Four soldered joints in a right-angle cable head need potting before the outer body is moulded over them. Take the crossing of the socket's axis (z) and the cable's axis (x) as zero.

The nylon contact carrier's rear face is at z = 8, with a cross-shaped barrier standing 1 mm out of it. Four chambers open there, each shut by its contact between 2.6 and 4.45 mm deep. Solder lugs reach back to z = 4.5. Cores of 1.6 mm bend from them into a 4.8 mm PVC jacket that ends 7 mm out along the cable.

The outer body will be 13 mm across round z and end at z = -5.7. Along the cable it is 9.5 mm high and narrows from 12.2 to 10.4 mm wide at 14 mm out, where a round tail of 9.8 mm begins. It needs a skin of 0.8 to 3 mm.

Melt must not shift the cores or pass the contacts. 250 V between joints, -25 to +80 °C, 200,000 heads a year.

TPU can be shot round the cores at low pressure and should bond to the PVC jacket; that bond has to be tested. I plan for 5 MPa at most, so that the cores stay put and the contacts hold the melt back. The soldered head is the insert in the mould.

The body is a 9 mm barrel from the carrier's face back to z = -3.8, with its rear edge rounded at 1.5 mm. An arm of 7 x 6.6 mm runs 15 mm along the cable, so it holds 8 mm of jacket and covers it by at least 0.9 mm. These sizes leave the outer body a skin of roughly 1 to 3 mm.

The melt also runs into each chamber as far as the contact's ramp. Those four plugs back the contacts when a plug pushes on them. Round the lugs and the barrier, TPU fills the space, so no air gap is left between joints.

The model, in build123d:

```python
"""Premould. It pots the joints and the barrier, and plugs each chamber up to the contact's ramp."""

from math import cos, radians, sin, tan
from build123d import *

NOSE_D, NOSE_CHAMFER = 8, 0.25
NOSE_L = 9  # 7.8 of it enters the plug's cup, and stays off its floor
PIN_D, PIN_CIRCLE = 1, 5
KEY_ANGLE, KEY_W, KEY_DEPTH = 45, 1.55, 1.1  # the keyway at its root; it widens toward the face
KEY_END = 0.9  # the keyway ends above the collar, within the O-ring's seat
CONTACT_ANGLES = [KEY_ANGLE + 45 - 90 * i for i in range(4)]  # contacts 1 to 4, clockwise
CARRIER_Z = 8  # rear face
NECK_D, NECK_L = 9.5, 7.5
RIB_W, GROOVE_W, GROOVE_D, GROOVE_R = 1.2, 3, 8.5, 0.25  # anchor for the outer body
SPOKE_W = 3.8  # the groove's floor is a cross, which keys the outer body against turning
COLLAR_D, COLLAR_T = 10.8, 1.2
RING_SEAT_D, RING_SEAT_W = 7.6, 1.6  # the groove that keeps the O-ring
WALL_T, BARRIER_L, BARRIER_H = 0.8, 7.6, 1  # the chambers' walls rise from the rear face, for 4 of creepage
CHAMBER_W = 2.3  # at the leaves' root
MOUTH_D, MOUTH_L, LEAD_IN_D = 1.15, 0.9, 1.9
CROSS_L, CROSS_W = 5, 0.6
CROSS_DEPTH, DRAFT = 0.8, 0.5
SLOPE = tan(radians(DRAFT))
COLLAR_Z = CARRIER_Z + NECK_L
SEAL_Z = COLLAR_Z + COLLAR_T
FACE_Z = SEAL_Z + NOSE_L
STRIP, BEND_R = 0.25, 0.5  # hard-rolled strip
MID_R = BEND_R + STRIP / 2
LUG_L = 3.5
LUG_W = 1.6
EYE_D = 0.8
EYE_Z = -2.5
LAND_Z, PRESS = 0.5, 0.06  # the tool pushes on the land's shoulders; land and ramp are this much over the chamber
BARB_Z, BARB_L, BARB_H = 1.2, 0.8, 0.1
RAMP_Z, RAMP_ANGLE, FOOT_W = 2.6, 45, 1.55  # the ramp crosses the whole chamber and shuts it against solder and melt
CHANNEL_Z, CHANNEL_L, CHANNEL_W, NOTCH_W = 5.6, 6.8, CHAMBER_W - 0.1, 0.5
BACK_X, RIM_X = -1.25, 0.65  # the channel's back and the rims of its walls
LEAF_BEND, LEAF_ANGLE, LEAF_TIP_W = 0.5, 10, 0.7
LEAF_GAP, FLARE_L, FLARE_ANGLE = PIN_D - 0.38, 0.55, 25  # drawn free; each crest presses the pin's flank with 1 N
LEAF_Z = CHANNEL_Z + CHANNEL_L
SPREAD = 2 * (LEAF_Z - RAMP_Z) * SLOPE  # what the chamber's draft adds at the ramp
LAND_W = CHAMBER_W + SPREAD + PRESS
LUG_END_Z = CARRIER_Z - LUG_L
PRE_D, PRE_BACK, PRE_R = 9, 3.8, 1.5
PRE_L, PRE_W, PRE_H, PRE_ARM_R = 15, 7, 6.6, 2.2
CABLE_D = 4.8
CORE_D = 1.6
CORE_R, JACKET_END, CORE_EASE = 1.3, 7, 2
UP = (Align.CENTER, Align.CENTER, Align.MIN)


def polar(r, angle, z=0):
    return Vector(r * cos(radians(angle)), r * sin(radians(angle)), z)


MOUTHS = [polar(PIN_CIRCLE / 2, angle, FACE_Z) for angle in CONTACT_ANGLES]
SOCKETS = [Rot(Z=angle) * Pos(PIN_CIRCLE / 2, 0, CARRIER_Z + LEAF_Z) * Rot(Y=DRAFT) * Pos(Z=-LEAF_Z)
           for angle in CONTACT_ANGLES]  # each contact lies on its chamber's inner wall


def cross(length, width):
    """Two bars that part the four contacts."""
    with BuildSketch() as bars:
        for turn in (0, 90):
            Rectangle(length, width, rotation=KEY_ANGLE + turn)
    return bars.sketch


def carrier_body():
    """The carrier without its contact chambers."""
    with BuildPart() as body:
        with BuildSketch(Plane.XY.offset(SEAL_Z + KEY_END)):
            Circle(NOSE_D / 2 + NOSE_L / 2 * SLOPE)
            with Locations(polar(NOSE_D / 2 + KEY_DEPTH, KEY_ANGLE)):
                SlotOverall(4 * KEY_DEPTH, KEY_W, rotation=KEY_ANGLE, mode=Mode.SUBTRACT)
        extrude(amount=NOSE_L - KEY_END, taper=DRAFT)
        chamfer(body.faces().sort_by(Axis.Z)[-1].edges().sort_by(SortBy.LENGTH)[-1], NOSE_CHAMFER)
        with Locations((0, 0, SEAL_Z)):
            Cylinder(NOSE_D / 2, KEY_END, align=UP)
        with BuildSketch(Plane.XY.offset(SEAL_Z)):  # O-ring groove
            Circle(NOSE_D)
            Circle(RING_SEAT_D / 2, mode=Mode.SUBTRACT)
        extrude(amount=RING_SEAT_W, mode=Mode.SUBTRACT)
        with Locations((0, 0, COLLAR_Z)):
            Cylinder(COLLAR_D / 2, COLLAR_T, align=UP)
        fillet(body.edges().filter_by_position(Axis.Z, SEAL_Z - GROOVE_R, SEAL_Z + GROOVE_R).sort_by(SortBy.RADIUS)[0], GROOVE_R)
        with Locations((0, 0, CARRIER_Z)):
            Cylinder(NECK_D / 2, NECK_L, align=UP)
        with BuildSketch(Plane.XY.offset(CARRIER_Z + RIB_W)):
            Circle(NECK_D)
            Circle(GROOVE_D / 2, mode=Mode.SUBTRACT)
        extrude(amount=GROOVE_W, mode=Mode.SUBTRACT)
        fillet(body.edges(Select.LAST).filter_by(GeomType.CIRCLE).group_by(SortBy.RADIUS)[0], GROOVE_R)
        with BuildSketch(Plane.XY.offset(CARRIER_Z + RIB_W)):  # key pockets between the contacts
            with GridLocations(NECK_D + SPOKE_W, NECK_D + SPOKE_W, 2, 2):
                RectangleRounded(NECK_D, NECK_D, 2 * GROOVE_R)
        extrude(amount=GROOVE_W, mode=Mode.SUBTRACT)
        extrude(Plane.XY.offset(CARRIER_Z) * cross(BARRIER_L, WALL_T), -BARRIER_H)  # creepage barrier
        extrude(Plane.XY.offset(FACE_Z) * cross(CROSS_L, CROSS_W), -CROSS_DEPTH, taper=2 * DRAFT, mode=Mode.SUBTRACT)  # creepage grooves
    return body.part


def chambers(depth):
    """The contacts' seats, to a depth under the carrier's rear face."""
    with BuildPart() as seats:
        with BuildSketch(Plane.XY.offset(CARRIER_Z - BARRIER_H)):
            with PolarLocations((PIN_CIRCLE + BACK_X + RIM_X) / 2, len(SOCKETS)):
                Rectangle(RIM_X - BACK_X, CHAMBER_W)
            add(cross(BARRIER_L, WALL_T), mode=Mode.SUBTRACT)
            offset(amount=(BARRIER_H + LEAF_Z) * SLOPE, kind=Kind.INTERSECTION)
        extrude(amount=BARRIER_H + depth, taper=DRAFT)
    return seats.part


def make_contact_carrier():
    with BuildPart() as carrier:
        add(carrier_body())
        add(chambers(LEAF_Z), mode=Mode.SUBTRACT)
        with BuildSketch(Plane.XY.offset(CARRIER_Z + LEAF_Z)):  # room for the leaves; the step behind it stops the channel
            with PolarLocations(PIN_CIRCLE / 2, len(SOCKETS)):
                Rectangle(2 * RIM_X, CHAMBER_W)
        extrude(amount=FACE_Z - MOUTH_L - CARRIER_Z - LEAF_Z, taper=DRAFT, mode=Mode.SUBTRACT)
        with Locations(*MOUTHS):
            CounterSinkHole(MOUTH_D / 2, LEAD_IN_D / 2, 2 * MOUTH_L, 90)
    return carrier.part


LUG_X, FLOOR_X = RIM_X + SPREAD + (PRESS - STRIP) / 2, BACK_X + STRIP / 2
WALL_Y, FLOOR_Y = (CHANNEL_W - STRIP) / 2, CHANNEL_W / 2 - STRIP - BEND_R
FOOT_Z = RAMP_Z + (LUG_X - FLOOR_X) / tan(radians(RAMP_ANGLE))
CREST_Y = (LEAF_GAP + STRIP) / 2 + MID_R * (1 - cos(radians(FLARE_ANGLE - LEAF_ANGLE) / 2) / cos(radians(FLARE_ANGLE + LEAF_ANGLE) / 2))
CREST = Vector(CREST_Y, LEAF_Z + LEAF_BEND + (WALL_Y - CREST_Y) / tan(radians(LEAF_ANGLE)))
TAIL_LINE = [(LUG_X, -LUG_L), (LUG_X, RAMP_Z), (FLOOR_X, FOOT_Z), (FLOOR_X, CHANNEL_Z)]
LEAF_LINE = [(WALL_Y, LEAF_Z), (WALL_Y, LEAF_Z + LEAF_BEND), CREST, CREST + polar(FLARE_L, 90 - FLARE_ANGLE)]
TAIL_EDGE = [(LUG_W / 2, -LUG_L), (LUG_W / 2, LAND_Z), (LAND_W / 2, LAND_Z), (LAND_W / 2, BARB_Z), (LAND_W / 2 + BARB_H, BARB_Z),
             (LAND_W / 2, BARB_Z + BARB_L), (LAND_W / 2, FOOT_Z - (LAND_W - FOOT_W) / 2), (FOOT_W / 2, FOOT_Z),
             (FOOT_W / 2, CHANNEL_Z - NOTCH_W), (FLOOR_Y, CHANNEL_Z - NOTCH_W), (FLOOR_Y, CHANNEL_Z)]


def bent_strip(*points):
    """The strip seen on edge, bent along a middle line."""
    with BuildSketch() as strip:
        with BuildLine():
            FilletPolyline(*points, radius=MID_R)
        trace(line_width=STRIP)
    return strip.sketch


def make_socket_contact():
    with BuildPart() as leaf:
        extrude(Plane.YZ * bent_strip(*LEAF_LINE), RIM_X, both=True)
        with BuildSketch(Plane.XZ):
            Polygon((BACK_X + STRIP + BEND_R, LEAF_Z), (RIM_X, LEAF_Z),
                    (LEAF_TIP_W / 2, CREST.Y + 2 * FLARE_L), (-LEAF_TIP_W / 2, CREST.Y + 2 * FLARE_L), align=None)
        extrude(amount=-CHANNEL_W, mode=Mode.INTERSECT)
    with BuildPart() as contact:
        extrude(Plane.XZ * bent_strip(*TAIL_LINE), LAND_W, both=True)
        with BuildSketch(Plane.YZ):
            Polygon((0, -LUG_L), *TAIL_EDGE, (0, CHANNEL_Z), align=None)
        extrude(amount=LAND_W, both=True, mode=Mode.INTERSECT)
        extrude(Pos(Z=CHANNEL_Z) * bent_strip((FLOOR_X, 0), (FLOOR_X, WALL_Y), (RIM_X, WALL_Y)), CHANNEL_L, dir=(0, 0, 1))
        add(leaf.part)
        mirror(about=Plane.XZ)
        with Locations(Pos(RIM_X, 0, EYE_Z) * Rot(Y=90)):  # the solder is fed and seen through the eye
            Hole(EYE_D / 2)
    return contact.part


def core_path(angle):
    """A core's way from the jacket's end to its solder lug."""
    start = Vector(-JACKET_END, CORE_R * sin(radians(angle)), -CORE_R * cos(radians(angle)))
    lug = polar(PIN_CIRCLE / 2, angle, LUG_END_Z)
    return Bezier(start, (lug.X - CORE_EASE, start.Y, start.Z), (lug.X, lug.Y, start.Z + CORE_EASE / 2), lug)


CORE_PATHS = [core_path(angle) for angle in CONTACT_ANGLES]


def cable_end(length):
    """The stripped cable as it lies in the moulds."""
    with BuildPart() as cable:
        with BuildSketch(Plane.YZ.offset(-JACKET_END)):
            Circle(CABLE_D / 2)
        extrude(amount=-length)
        for path in CORE_PATHS:
            with BuildSketch(Plane(path @ 0, z_dir=path % 0)):
                Circle(CORE_D / 2)
            sweep(path=path)
    return cable.part


def premould_body():
    with BuildPart() as body:
        with Locations((0, 0, -PRE_BACK)):
            Cylinder(PRE_D / 2, PRE_BACK + CARRIER_Z, align=UP)
        fillet(body.edges().sort_by(Axis.Z)[0], PRE_R)
        with BuildSketch(Plane.YZ):
            RectangleRounded(PRE_W, PRE_H, PRE_ARM_R)
        extrude(amount=-PRE_L)
    return body.part


contact = make_socket_contact()
with BuildPart() as premould:
    add([premould_body(), chambers(FOOT_Z)])
    add([make_contact_carrier(), cable_end(PRE_L), *[spot * contact for spot in SOCKETS]], mode=Mode.SUBTRACT)

result = premould.solids().sort_by(SortBy.VOLUME)[-1]
```
